This is the soft body of a prosthetic hand's thumb, round a finished aluminium bone. Heights run from the thumb's hinge pin toward its tip.

1. The bone is 5 mm thick. Seen from the side it is 11 mm wide at height 35, 9.6 mm at 57 and 5 mm at 88, where it ends with a round nose. Two 2.5 mm holes go through it at heights 45 and 57.
2. Below height 35 the thumb enters the neck of a thin, folded skin. The neck's opening is an oval of about 17.6 x 19.6 mm in a lip 1.2 mm thick; below the lip the folded skin is wider. The joint must look closed, and the folds must follow the thumb.
3. It pinches with 70 N on its pad, and must hold smooth objects.
4. It touches skin, and is wiped daily.
5. It should look like an adult's thumb: at most 28 mm thick and 110 mm from pin to tip.
6. Yearly need: 300.

Silicone is soft, grips smooth things and stands wiping, and grades exist for skin contact. It is pressed straight over the bone, so it fills the two holes and is keyed there. A glued sleeve would depend on the bond alone when an object drags at the pad.

The section is an oval of 23 x 25 mm at the root, about 19 mm across from the middle on, and ends in a round tip near height 97. That leaves about 7 mm of silicone beyond the bone's nose, so a hard edge is not felt in a pinch.

Below the root a stem 10 mm long steps in by 2.8 mm all round. It passes through the neck's lip with 0.1 mm of play, and the step above it covers the lip's edge, so the joint reads as a crease as long as the lip stays up against the step. The plain stem alone would not hold it there: the folds could pull the lip down most of its 10 mm and open the joint. So when the hand is assembled, the lip is bonded all round to the stem and the step with silicone adhesive, of a grade for skin contact. The faces are first wiped free of release agent, and the lip is held up against the step until the adhesive has cured. To change the thumb or the folded skin, the bond has to be cut and made anew.

Four fine grooves, 0.6 mm wide and 0.35 mm deep, run round the outer half.

The part in CadQuery (millimetres):

```python
"""Thumb."""

import math
import cadquery as cq

PIN_FIT = 0.02  # a hole under the pin that is pressed into it
KNUCKLE_BUSH = (4, 5.5, 4)
SWIVEL_D = 7
KNUCKLE_W = 2 * KNUCKLE_BUSH[2]
CORE_T, SKIN_KEY = 5, 2.5
THUMB_LEVER, THUMB_KEYS = (2.6, 14.8), [(8.5, 45), (5.2, 57)]
SKIN_WALL = 1.8
SEAM = (0.6, 0.35)  # width, depth
THUMB_ROWS = [(12, 35, -10, 11.5, 12.5), (9, 44, -14, 11, 11.6), (6, 57, -15, 9.2, 9.6), (2, 68, -16, 9.4, 9.8),
              (0, 75, -17, 9.6, 9.4), (-2, 82, -18, 9.4, 9), (-5, 90, -20, 8.6, 8)]  # fmt: skip
THUMB_STEM = 10
THUMB_RINGS = (9, 13, 15, 17)


def polar(radius, angle, about=(0, 0)):
    return (about[0] + radius * math.cos(math.radians(angle)), about[1] + radius * math.sin(math.radians(angle)))


def heading(a, b):
    return math.degrees(math.atan2(b[1] - a[1], b[0] - a[0]))


def wrap(plane, *circles):
    """The outline that runs anticlockwise round circles (x, y, r); a negative r is a hollow, 0 a corner."""
    runs = []
    for a, b in zip(circles, circles[1:] + circles[:1]):
        side = heading(a, b) - math.degrees(math.acos((a[2] - b[2]) / math.dist(a[:2], b[:2])))
        runs.append((polar(a[2], side, a), polar(b[2], side, b), side))
    outline = cq.Workplane(plane).moveTo(*runs[-1][1])
    for k, circle in enumerate(circles):
        before, (leave, end, after) = runs[k - 1][2], runs[k]
        if circle[2]:
            sweep = (after - before) % 360 - 360 * (circle[2] < 0)
            outline = outline.threePointArc(polar(circle[2], before + sweep / 2, circle), leave)
        outline = outline.lineTo(*end)
    return outline.close()


def blend(rows, at):
    """The row at a place between rows that begin with their place, on a curve that never overshoots."""
    k = max([0, *(i for i, row in enumerate(rows[:-1]) if row[0] <= at)])
    step = rows[k + 1][0] - rows[k][0]
    t = min(max((at - rows[k][0]) / step, 0), 1)

    def slope(i, column):
        rates = [(rows[j + 1][column] - rows[j][column]) / (rows[j + 1][0] - rows[j][0]) for j in (i - 1, i) if 0 <= j < len(rows) - 1]
        return 2 * rates[0] * rates[-1] / (rates[0] + rates[-1]) if rates[0] * rates[-1] > 0 else 0

    return [
        rows[k][c] + ease(t) * (rows[k + 1][c] - rows[k][c]) + step * t * (1 - t) * ((1 - t) * slope(k, c) - t * slope(k + 1, c))
        for c in range(1, len(rows[0]))
    ]


def ease(t):
    t = min(max(t, 0), 1)
    return t * t * (3 - 2 * t)


def steps(start, end, count):
    return [start + (end - start) * k / count for k in range(count + 1)]


def oval(a, b, fullness, angle):
    """The point of a superellipse that lies in that direction, as seen on its circle."""
    c, s = polar(1, angle)
    grow = (abs(c) ** fullness + abs(s) ** fullness) ** (-1 / fullness)
    return a * c * grow, b * s * grow


def loop(points):
    """A smooth closed curve through points that fall into four quarters."""
    quarter, edges = len(points) // 4, []
    for first in range(0, len(points), quarter):
        ring = points[first:] + points[:first]
        ends = [((ring[k + 1] - ring[k - 1]) * 8 - ring[k + 2] + ring[k - 2]) * (1 / 12) for k in (0, quarter)]
        ends[0] += (ring[1] - ring[0] - ends[0]) * 0.05  # a hair of a corner keeps a loft's seams in line
        edges.append(cq.Edge.makeSpline(ring[: quarter + 1], tangents=ends, parameters=list(range(quarter + 1)), scale=False))
    return cq.Wire.assembleEdges(edges)


def sculpt(sections):
    return cq.Workplane(obj=cq.Solid.makeLoft([loop(points) for points in sections]))


THUMB_ROOT_R = 4.6


def make_thumb_core():
    side = [(0, 0, THUMB_ROOT_R), (8.2, 5.9, -3.6), (*THUMB_LEVER, 5.5), (10.5, 35, 5.5), (5.2, 57, 4.8), (-4.5, 88, 2.5), (5.2, 57, 4.8), (-4, 36, -9),
            (*THUMB_LEVER, 5.5)]  # fmt: skip
    return (
        wrap("YZ", *side)
        .extrude(CORE_T / 2, both=True)
        .pushPoints([(0, 0)])
        .circle(THUMB_ROOT_R - 0.1)
        .extrude(KNUCKLE_W / 2, both=True)
        .pushPoints([(0, 0)])
        .circle(KNUCKLE_BUSH[1] / 2)
        .extrude(KNUCKLE_W, both=True, combine="cut")
        .pushPoints([THUMB_LEVER])
        .circle((SWIVEL_D - PIN_FIT) / 2)
        .extrude(CORE_T, both=True, combine="cut")
        .pushPoints(THUMB_KEYS)  # the skin keys through these
        .circle(SKIN_KEY / 2)
        .extrude(CORE_T, both=True, combine="cut")
    )


def thumb_stem():
    root = cq.Face.makeFromWires(loop(digit_section(THUMB_ROWS[0], -1 - SKIN_WALL)))
    return cq.Solid.extrudeLinear(root, cq.Vector(0, *THUMB_ROWS[0][:2]).normalized() * -THUMB_STEM)


def digit_point(row, grow, angle, fullness=2.15):
    y, z, way, half_width, half_depth = row
    x, deep = oval(half_width + grow, half_depth + grow, fullness, angle)
    return cq.Vector(x, *polar(deep, -way, (y, z)))


def digit_section(row, grow):
    return [digit_point(row, grow, 105 + 30 * k) for k in range(12)]


def tip_rows(rows):
    """The rows in finer steps, and those that round the tip."""
    table = [(k, *row) for k, row in enumerate(rows)]
    fine = [blend(table, k) for k in steps(0, len(rows) - 1, 3 * (len(rows) - 1))]
    y, z, way, half_width, half_depth = rows[-1]
    for angle in (20, 38, 55, 70, 82):
        size, reach = polar(1, angle)
        fine.append((*polar(half_depth * reach, 90 - way, (y, z)), way, half_width * size, half_depth * size))
    return fine


def digit_body(rows, seams):
    """A finger or thumb with its round tip, and a fine groove at each of the finer rows that seams lists."""
    fine = tip_rows(rows)
    body = sculpt([digit_section(row, 0) for row in fine])
    for row in (fine[k] for k in seams):
        seam = cq.Face.makeFromWires(loop(digit_section(row, 1)), [loop(digit_section(row, -SEAM[1]))])
        body = body.cut(cq.Solid.extrudeLinear(seam, cq.Vector(0, *polar(SEAM[0], 90 - row[2]))))
    return body


def thumb_form():
    """With a stem that sits in the neck of the palm's bellows; the neck's lip is bonded to it and to the step above."""
    return digit_body(THUMB_ROWS, THUMB_RINGS).union(thumb_stem())


form = thumb_form()
core = make_thumb_core()

result = form.cut(core)
```
